- Wanted: a drum that turns a motor's rotation into 155 mm of travel of a push-pull cable, in less than one turn.
- Heights count from the mounting panel's outer face. The motor shaft, 5 mm across with a 0.5 mm flat, ends at 22 mm.
- The cable is 1.6 mm thick and runs at height 8 mm, about 32 mm from the axis. A fixed ring of 33.4 mm inside radius, 12 mm high, keeps it from leaving the drum.
- The cable's end is held under a clamp disc, 16 mm across, with an M4 thumbscrew. It should be squeezed to 1.3 mm.
- A home flag, 9 wide and 1 thick, lies at height 15 to 16 mm, its M3 screw 13.5 mm from the axis. It mustn't twist. With the cable fully wound on, it stands in its switch, and the clamp is 140 degrees anticlockwise from it, seen from outside.
- Cable force up to 7 N, so 0.22 N m.
- Quantity: 1,000 a year.

Groove and bore must run true to each other, because the ring is only 0.4 mm from the rim. Turning both in one chucking does that, so it is a lathe part in aluminium, anodised.

At 32 mm radius, 155 mm of cable takes 278 degrees, which leaves room on the rim for the clamp. The rim is 66 mm across, with a groove 2 mm wide and 2 deep that the ring covers.

A notch milled from above lays the groove open. Its floor is at 8.3 mm and the groove's lower side at 7, so the clamp disc stops with the cable squeezed to 1.3 mm. An M4 thread 25 mm from the axis holds it.

The 16 mm hub ends level with the shaft and has an M3 set screw for the flat. The flag lies in a groove 1 mm deep, which stops it from turning about its screw.

CAD program (build123d, mm):

```python
"""Rotor."""

import math
from build123d import *

UP = (0, 0, 1)
BACK = (0, 1, 0)
PITCH = {3: 0.5, 4: 0.7, 5: 0.8, 6: 1, 10: 1, 12: 1, 14: 1}  # ISO coarse; M10 to M14 fine
MOTOR_SHAFT = 5
FLAG_W = 9
NEST_DEPTH, NEST_PLAY = 1, 0.15  # the flag lies in a groove, which keeps it from turning about its screw
FLAG_NEST = (0, 24, FLAG_W)
ROTOR_R = 32
ROTOR_LOW = 4
ROTOR_TOP = 16
HUB_D = 16
HUB_TOP = 22
CABLE_Z = 8
ROTOR_FLAG_R, ROTOR_CLAMP_R, ROTOR_CLAMP_ANGLE, HOME_ANGLE = 13.5, 25, 120, -20
GRIP_D = 16
GRIP_Z = 8.3
STATOR_R = 43


def seat(point, way=UP, x=None):
    """A place whose z points that way."""
    return Plane(point, x_dir=x, z_dir=way).location


def level(z):
    return Plane.XY.offset(z)


def polar(radius, angle):
    return radius * math.cos(math.radians(angle)), radius * math.sin(math.radians(angle))


def lathe(*profile, mode=Mode.ADD):
    """Revolves the (radius, z) outline about z, into the open part."""
    revolve(Face(Wire.make_polygon([(r, 0, z) for r, z in profile])), Axis.Z, mode=mode)


def bore(places, way, d, depth, lead=0, point=False):
    """Blind holes from faces that look that way, with a lead-in chamfer and a drill's point."""
    mouth = [(d / 2 + lead, 0), (d / 2, -lead)] if lead else [(d / 2, 0)]
    cutter = Solid.revolve(Face(Wire.make_polygon([(r, 0, z) for r, z in [(0, 0), *mouth, (d / 2, -depth), (0, -depth - 0.3 * d * point)]])), 360, Axis.Z)
    add([seat(p, way) * cutter for p in places], mode=Mode.SUBTRACT)


def tap(rows):
    """Tapped holes (place, the way its face looks, size, thread length), each drilled two pitches deeper."""
    for place, way, size, length in rows:
        bore([place], way, size, length)
        bore([place], way, size - PITCH[size], length + 2 * PITCH[size], point=True)


def nests(seats, size):
    """The grooves of flags. Each seat lies on its groove's floor, at the screw."""
    start, end, width = size
    with BuildSketch(*[Plane(place) for place in seats]) as grooves:
        with Locations(((start + end) / 2, 0)):
            SlotCenterToCenter(end - start, width + NEST_PLAY)
    extrude(grooves.sketch, amount=NEST_DEPTH, mode=Mode.SUBTRACT)


ROTOR_OUTLINE = [(HUB_D / 2 - 0.5, HUB_TOP), (HUB_D / 2, HUB_TOP - 0.5), (HUB_D / 2, ROTOR_TOP), (ROTOR_R + 0.5, ROTOR_TOP), (ROTOR_R + 1, ROTOR_TOP - 0.5), (ROTOR_R + 1, ROTOR_LOW)]
GROOVE_W = 2
ROTOR_FLAG_SEAT = Pos(*polar(ROTOR_FLAG_R, HOME_ANGLE), ROTOR_TOP - NEST_DEPTH) * Rot(0, 0, HOME_ANGLE)
ROTOR_TAPS = [(tuple(ROTOR_FLAG_SEAT.position), UP, 3, 8)]
ROTOR_SET, GRIP_AT = (0, HUB_D / 2, (ROTOR_TOP + HUB_TOP) / 2), (*polar(ROTOR_CLAMP_R, ROTOR_CLAMP_ANGLE), GRIP_Z)
NOTCH_L, NOTCH_D = 16, GRIP_D + 0.4

with BuildPart() as rotor:
    lathe((MOTOR_SHAFT / 2, HUB_TOP), *ROTOR_OUTLINE, (MOTOR_SHAFT / 2, ROTOR_LOW))
    with BuildSketch(level(CABLE_Z)):
        Circle(STATOR_R)
        Circle(ROTOR_R - GROOVE_W / 2, mode=Mode.SUBTRACT)
    extrude(amount=GROOVE_W / 2, both=True, mode=Mode.SUBTRACT)
    with BuildSketch(level(GRIP_Z)):  # the notch lays the groove open for the clamp
        with Locations(polar(ROTOR_CLAMP_R + NOTCH_L / 2, ROTOR_CLAMP_ANGLE)):
            SlotCenterToCenter(NOTCH_L, NOTCH_D, rotation=ROTOR_CLAMP_ANGLE)
    extrude(amount=ROTOR_TOP - GRIP_Z, mode=Mode.SUBTRACT)
    bore([GRIP_AT], UP, 4, GRIP_Z - ROTOR_LOW)
    bore([ROTOR_SET], BACK, 3, HUB_D / 2)
    nests([ROTOR_FLAG_SEAT], FLAG_NEST)
    tap(ROTOR_TAPS)

result = rotor.part
```
